- A coloured frame round the chest panel of a toy robot. It is seen from the front and must show no fasteners.
- Datum, mm: x from the middle, y back from the trunk's seam (front is negative), z above the floor.
- It sits on the trunk's front deck, 2 thick: y −31 from z 238.3 to 274, sloping to y −20 at z 296, then upright.
- The deck has 2.9 diameter holes at (x ±36, z 255) and (±45, 300), reached from inside.
- The panel fills the middle. Its edge runs through (±16, 263.5), (±29.5, 266.5), (±36.5, 295), (±46.5, 318) and (±45.6, 324), where panel and frame end.
- The arms swing past at x ±54.
- Loads are handling and falls. Yearly need: 50,000.

The panel runs out at the top, so the frame becomes a U: a bar about 25 mm high below, and two horns that thin out upwards. It is moulded in ABS of its own colour, which avoids masking and paint.

The shell is 2 mm thick and reaches x ±50.1, clear of the arms. The window follows the panel with 0.15 mm a side.

Four bosses of about 6 mm stand on the deck, two on each level. Their pilot holes are 7 mm deep. A 2.6 × 8 screw from inside loses 2 mm in the deck and enters the boss by 6 mm, of which 4 mm is full thread and the rest its point, so the front stays unbroken. Bosses, window and shell all draw along y, which keeps the tool free of side movements. Alone, each upper boss would stop about 0.1 mm short of the side wall and leave a slit 2.5 mm deep, too thin for the core's steel. A web 4 mm high, centred on the boss, fills it; the steel beside it is about 0.8 mm thick at its thinnest. From pilot hole to outer face the plastic is about 4 mm thick there, so a faint sink may show on the side, where the arm passes.

CAD program (build123d, mm):

```python
"""Chest surround."""

import math
from functools import cache
from build123d import *

sides = (1, -1)
wall = 2
draft, pin_draft, end_draft = 1, 0.6, 2
gap = 0.15  # a side, between mouldings that fit or run
pilot_d = 2.05
boss_d = 5.8


def spot(axis, at, height):
    a, b = at[:2]
    return Vector({"x": (height, a, b), "y": (a, height, b), "z": (a, b, height)}[axis])


def lean(length, degrees=draft):
    return abs(length) * math.tan(math.radians(degrees))


def polar(radius, degrees, centre=(0, 0)):
    return centre[0] + radius * math.cos(math.radians(degrees)), centre[1] + radius * math.sin(math.radians(degrees))


def both(half):
    """An outline and its mirror image about the first coordinate's zero."""
    return [*half, *((-p[0], *p[1:]) for p in half[::-1] if p[0])]


def inset(corners, by):
    """The outline with each side moved inward."""
    pts = [Vector(*p[:2]) for p in corners]
    turn = math.copysign(1, sum(p.cross(q).Z for p, q in zip(pts, pts[1:] + pts[:1])))
    out = []
    for k, p in enumerate(pts):
        m, n = (Vector(0, 0, turn).cross(d).normalized() for d in (p - pts[k - 1], pts[(k + 1) % len(pts)] - p))
        q, r = p + (m + n) * (by / (1 + m.dot(n))), (*corners[k], 0)[2]
        out.append((q.X, q.Y, r and max(r - by * math.copysign(1, turn * m.cross(n).Z), 0.6)))
    return out


def outline(corners):
    """A closed wire through corners (a, b) or (a, b, radius)."""
    pts, bends = [Vector(*p[:2]) for p in corners], []
    for k, p in enumerate(pts):
        r, u, v = (*corners[k], 0)[2], (pts[k - 1] - p).normalized(), (pts[(k + 1) % len(pts)] - p).normalized()
        half = math.radians(u.get_angle(v)) / 2
        bends.append([p + u * (r / math.tan(half)), p + (u + v).normalized() * (r / math.sin(half) - r), p + v * (r / math.tan(half))] if r else [p])
    edges = []
    for bend, after in zip(bends, bends[1:] + bends[:1]):
        if len(bend) == 3:
            edges.append(Edge.make_three_point_arc(*bend))
        if (after[0] - bend[-1]).length > 1e-6:
            edges.append(Edge.make_line(bend[-1], after[0]))
    return Wire(edges)


def slab(axis, corners, root, tip, taper=draft):
    """An outline at height root, extruded to tip and narrowing on the way."""
    plane = Plane(spot(axis, (0, 0), root), spot(axis, (1, 0), 0), spot(axis, (0, 0), tip - root))
    flip = round(plane.y_dir.dot(spot(axis, (0, 1), 0)))
    corners = [(p[0], flip * p[1], *p[2:]) for p in corners]
    if sum(p[0] * q[1] - p[1] * q[0] for p, q in zip(corners, corners[1:] + corners[:1])) < 0:
        corners.reverse()
    face, way = Face(outline(corners)), Vector(0, 0, abs(tip - root))
    return plane.location * (Solid.extrude_taper(face, way, taper) if taper else Solid.extrude(face, way))


def turned(axis, at, profile):
    """A profile of (radius, height) revolved; one that doesn't start on the axis is a ring."""
    points = [spot(axis, polar(r, 37, at), h) for r, h in profile]
    return Solid.revolve(Face(Wire.make_polygon(points)), 360, Axis(spot(axis, at, 0), spot(axis, (0, 0), 1)))


def peg(axis, at, d, root, tip, taper=pin_draft):
    """A boss, pin or hole of diameter d at its tip, wider toward its root."""
    return turned(axis, at, [(0, root), (d / 2 + lean(tip - root, taper), root), (d / 2, tip), (0, tip)])


def even(rows, count):
    """Rows of numbers at even steps of the first, on curves that pass through the given ones and never overshoot."""
    steps = [b[0] - a[0] for a, b in zip(rows, rows[1:])]
    rates = [[(v - u) / h for u, v in zip(a, b)] for a, b, h in zip(rows, rows[1:], steps)]
    slopes = [rates[0], *([2 * p * q / (p + q) if p * q > 0 else 0 for p, q in zip(a, b)] for a, b in zip(rates, rates[1:])), rates[-1]]
    out = []
    for i in range(count):
        s, k = i * sum(steps) / (count - 1), 0
        while k < len(steps) - 1 and s > steps[k]:
            s, k = s - steps[k], k + 1
        t, h = s / steps[k], steps[k]
        out.append([(1 + 2 * t) * (1 - t) ** 2 * a + t * (1 - t) ** 2 * h * p + t * t * (3 - 2 * t) * b + t * t * (t - 1) * h * q for a, b, p, q in zip(rows[k], rows[k + 1], slopes[k], slopes[k + 1])])
    return out


def lofted(sections, axes, side, creases, ruled):
    """Lofts sections (station, tilt, points). The points (across, up from the seam) guide a curve that has corners at "creases".
    axes names the directions across, up and along; tilt slopes a section for draft."""
    wires = []
    for station, tilt, points in sections:
        pts = [Vector([dict(zip(axes, (u, side * v, station + v * math.tan(math.radians(tilt)))))[a] for a in "xyz"]) for u, v in points]
        cuts, edges = [0, *creases, len(pts) - 1], []
        for run in (pts[a:b + 1] for a, b in zip(cuts, cuts[1:])):
            edges.append(Edge.make_line(*run) if len(run) == 2 else Edge.make_bspline(run, [0, 0, *range(len(run) - 1), len(run) - 2, len(run) - 2], 2))
        wires.append(Wire([*edges, Edge.make_line(pts[-1], pts[0])]))
    return Solid.make_loft(wires, ruled)


def hull(rows, t, axes, side, creases=(), smooth=0, tilt=(end_draft, end_draft), ends=(1, 1)):
    """Half a body through rows (station, points), set in by the thickness t all round. smooth: the number of sections of a flowing loft; ends: how many t each end is set in."""
    flat = [[w, *(c for p in points for c in p)] for w, points in rows]
    flat = even(flat, smooth) if smooth else flat
    for k, near, way in ((0, 1, ends[0]), (-1, -2, -ends[1])):
        flat[k] = [a + (b - a) * way * t / (flat[near][0] - flat[k][0]) for a, b in zip(flat[k], flat[near])]
    rows = [(r[0], [Vector(u, v) for u, v in zip(r[1::2], r[2::2])]) for r in flat]
    sections = []
    for k, (w, pts) in enumerate(rows):
        turn, sides = math.copysign(1, pts[0].X - pts[-1].X), []
        for j in range(len(pts) - 1):
            n = Vector(0, 0, turn).cross(pts[j + 1] - pts[j]).normalized()
            slopes = [n.dot(q[j] + q[j + 1] - pts[j] - pts[j + 1]) / (2 * (x - w)) for x, q in rows[max(k - 1, 0):k + 2] if x != w]
            sides.append((n, t * sum(math.hypot(1, s) for s in slopes) / len(slopes)))
        seam, points = (Vector(0, 1), -abs(t) / 2), []
        for p, (m, a), (n, b) in zip(pts, [seam, *sides], [*sides, seam]):
            cross = m.cross(n).Z
            q = p + (Vector(a * n.Y - b * m.Y, b * m.X - a * n.X) / cross if abs(cross) > 0.5 else (m * a + n * b) / (1 + m.dot(n)))
            points.append((q.X, q.Y))
        sections.append((w, tilt[0] * (k == 0) - tilt[1] * (k == len(rows) - 1), points))
    return lofted(sections, axes, side, creases, not smooth)


def paired(places):
    return [(s * p[0], *p[1:]) for p in places for s in sides]


def pilot(axis, at, mouth, floor):
    """A drafted hole for a screw; it has its nominal size 5 mm in."""
    return peg(axis, at, pilot_d - 2 * lean(abs(floor - mouth) - 5, pin_draft), mouth, floor)


deck_low_y, deck_high_y = -31, -20
deck_line = [(-60, 237), (deck_low_y, 238.3), (deck_low_y, 274), (deck_high_y, 296), (deck_high_y, 345)]
surround_screws = paired([(36, 255, 38), (45, 300, 27)])


def deck_y(place):
    return deck_low_y if place[1] < deck_line[2][1] else deck_high_y


def deck_room(t):
    """All that lies ahead of the deck on which the chest's covers sit."""
    return slab("x", inset([*deck_line, (-60, 345)], -t), -70, 70, 0)


breast_rows = [(238.6, [(38, 0), (37.3, 34), (30, 42), (16, 44)]), (247, [(46.5, 0), (45.8, 34), (34, 44), (16, 46)]), (268, [(50.4, 0), (49.6, 31), (34, 44.5), (16, 47.5)]),
               (284, [(50.6, 0), (50, 26), (38, 44), (16, 47)]), (300, [(50.6, 0), (50, 23), (40, 41), (16, 44)]), (314, [(50.4, 0), (49.8, 22), (42, 35), (16, 39)]), (325, [(48, 0), (47.4, 21), (41, 26), (16, 28)])]
panel_outline = both([(16, 263.5, 60), (29.5, 266.5, 1), (36.5, 295, 60), (46.5, 318, 6), (44, 335)])


@cache
def breast_form(t, proud=0):
    """The chest's front, from which surround and panel are cut; the panel's lower end stands proud."""
    rows = [(z, both([(x, y + (k > 1) * proud * min(max(300 - z, 0) / 32, 1)) for k, (x, y) in enumerate(points)])) for z, points in breast_rows]
    return hull(rows, t, "xyz", -1, (1, 6), smooth=14, tilt=(end_draft, 3)) & deck_room(t / 2)


def deck_bosses(places):
    return [peg("y", p, boss_d, -55, -15) for p in places]


def boss_webs(places):
    """They join bosses to the side walls, where a gap would be too thin for the core's steel; 4 high at the deck."""
    half = 2 + lean(deck_high_y + 55, pin_draft)
    return [slab("y", [(x, z - half), (math.copysign(50, x), z - half), (math.copysign(50, x), z + half), (x, z + half)], -55, -15, pin_draft) for x, z, _ in places]


def panel_window(t):
    return slab("y", inset(panel_outline, t - 0.2), -15, -55, pin_draft)


with BuildPart() as part:
    add(breast_form(0))
    add([breast_form(wall).cut(*deck_bosses(surround_screws), *boss_webs(surround_screws[2:])), panel_window(-gap)], mode=Mode.SUBTRACT)
    add([pilot("y", p, deck_y(p), -p[2]) for p in surround_screws], mode=Mode.SUBTRACT)

result = part.part
```
